A flush steel door on a panelboard turns on two concealed hinges. This is the fixed half of each one, mounted behind the steel trim. Datum: the pin's axis, at the hinge's middle.

- The trim's back is a flat plane 5.1 mm in front of the axis.
- The pin is 5.02 mm in diameter and must sit tight, above and below the door's strap.
- That strap has an eye 41.3 mm wide and 4.6 mm in outer radius. The eye turns through 124 degrees on the pin and rests on the leaf's lower eye, which takes the door's weight; elsewhere it must touch neither trim nor leaf. Allow at least 1 mm of end play, because the two halves are welded in separate jigs.
- Space on the trim: up to 16.6 mm from the axis, away from the door, and 95 mm along it.
- Door: about 4 kg, centred 176 mm from the pin; hinges 554 mm apart.
- The door is earthed through the pin, which is knurled under its head and driven in after the leaf is painted.
- 8,000 a year.

The pin needs a tight seat on both sides of a turning eye, close behind the trim. One strip of 2 mm mild steel does it, with two eyes curled to a 5.0 mm bore, each 24 mm wide. The 5.02 mm pin is a light press fit, and its knurl bites through the paint in the upper eye to make the earth contact.

If the eyes curled straight from the flat, the axis would lie 4.5 mm behind the trim and the strap's 4.6 mm eye would rub. A 6 degree ramp lifts the axis to 5.1 mm and leaves 0.5 mm.

The gap between the eyes is 42.5 mm, which gives 1.2 mm of end play. It is cut 6 mm past the axis, 1.4 mm clear of the turning eye. Behind it the leaf stays in one piece, so both bores remain in line, and a flat about 10 mm wide is left for spot welds. If the gap ended 5 mm past the axis, its 1 mm corner radii would reach the curls and leave a lip of 0.13 mm on each eye, and the end play would be only 0.93 mm, 0.07 mm short. At 6 mm the radii begin 0.5 mm beyond the curls.

The door pulls each hinge sideways with only 39 x 176 / 554 = 12 N. At 8,000 a year, a progressive die notches, curls and cuts off the leaf.

The model, in FreeCAD:

```python
"""Hinge leaf. Two curled eyes that hold the pin on the trim's back. Origin: middle of the pin."""

import math
import FreeCAD as App
import Part
from FreeCAD import Vector

TRIM_T = 2
OPENING_W = 328
DOOR_GAP = 1.5
DOOR_W = OPENING_W - 2 * DOOR_GAP
FRAME_OUT = 192
DOOR_OPEN, PIVOT_Z = 124, -7.1  # the pin's place
PIVOT_X = DOOR_W / 2 - PIVOT_Z * math.tan(math.radians(DOOR_OPEN / 2))  # fully open, the door's edge bears on the trim's face
HINGE_T = 2
HINGE_R = 2
HINGE_W = 41.3
PIN_D = 5
EYE_W = 24
CURL = 290
SWAGE = 6
END_PLAY = 1.2  # between a leaf's eyes, for the welding jigs; the strap settles on the lower eye
LEAF_W, LEAF_REACH, LEAF_NOTCH = HINGE_W + END_PLAY + 2 * EYE_W, FRAME_OUT - PIVOT_X, 6  # the notch's corner radii begin beyond the curls
BOX_D = 146


def toward(heading):
    """Unit vector in the XZ plane, heading in degrees from +x to +z."""
    a = math.radians(heading)
    return Vector(math.cos(a), 0, math.sin(a))


def traced(start, heading, moves):
    """Places and headings along a line of flats (a length) and bends (angle to the left, radius): a list for each move."""
    here, steps = start, []
    for move in moves:
        if isinstance(move, tuple):
            angle, radius = move
            side = heading + math.copysign(90, angle)
            centre = here + toward(side) * radius
            steps.append([(centre - toward(side + a) * radius, heading + a) for a in (0, angle / 2, angle)])
        else:
            steps.append([(here, heading), (here + toward(heading) * move, heading)])
        here, heading = steps[-1][-1]
    return steps


def formed(start, heading, moves, t):
    """Section of sheet t whose middle line makes these moves."""
    steps = [[[p + toward(h + 90) * (side * t / 2) for p, h in step] for side in (1, -1)] for step in traced(start, heading, moves)]
    outline = [left for left, right in steps]
    outline.append([steps[-1][0][-1], steps[-1][1][-1]])
    outline += [right[::-1] for left, right in reversed(steps)]
    outline.append([steps[0][1][0], steps[0][0][0]])
    edges = []
    for points in outline:
        curve = Part.LineSegment(*points) if len(points) == 2 else Part.Arc(*points)
        edges.append(curve.toShape())
    return Part.Face(Part.Wire(edges))


def oblong(x0, x1, y0, y1, z0, z1, r):
    """Block with its upright edges rounded."""
    block = Part.makeBox(x1 - x0, y1 - y0, z1 - z0, Vector(x0, y0, z0))
    upright = [e for e in block.Edges if e.BoundBox.ZLength > (z1 - z0) / 2]
    return block.makeFillet(r, upright)


def leaf_path():
    """Flat, swage and eye. The swage lifts the pin so that the strap's eye turns clear of the trim."""
    eye, bend, flat_z = (PIN_D + HINGE_T) / 2, HINGE_R + HINGE_T / 2, -TRIM_T - PIVOT_Z - HINGE_T / 2
    sin, cos = math.sin(math.radians(SWAGE)), math.cos(math.radians(SWAGE))
    ramp = (flat_z - eye * cos - bend * (1 - cos)) / sin
    return Vector(LEAF_REACH, 0, flat_z), [LEAF_REACH - ramp * cos - (bend - eye) * sin, (SWAGE, bend), ramp, (CURL - SWAGE, eye)]


heel, moves = leaf_path()
section = formed(heel, 180, moves, HINGE_T)
section.translate(Vector(0, -LEAF_W / 2, 0))
leaf = section.extrude(Vector(0, LEAF_W, 0))
leaf = leaf.cut(oblong(-LEAF_REACH, LEAF_NOTCH, EYE_W - LEAF_W / 2, LEAF_W / 2 - EYE_W, -2 * BOX_D, 2 * BOX_D, HINGE_T / 2))

result = leaf
Part.show(result)
```
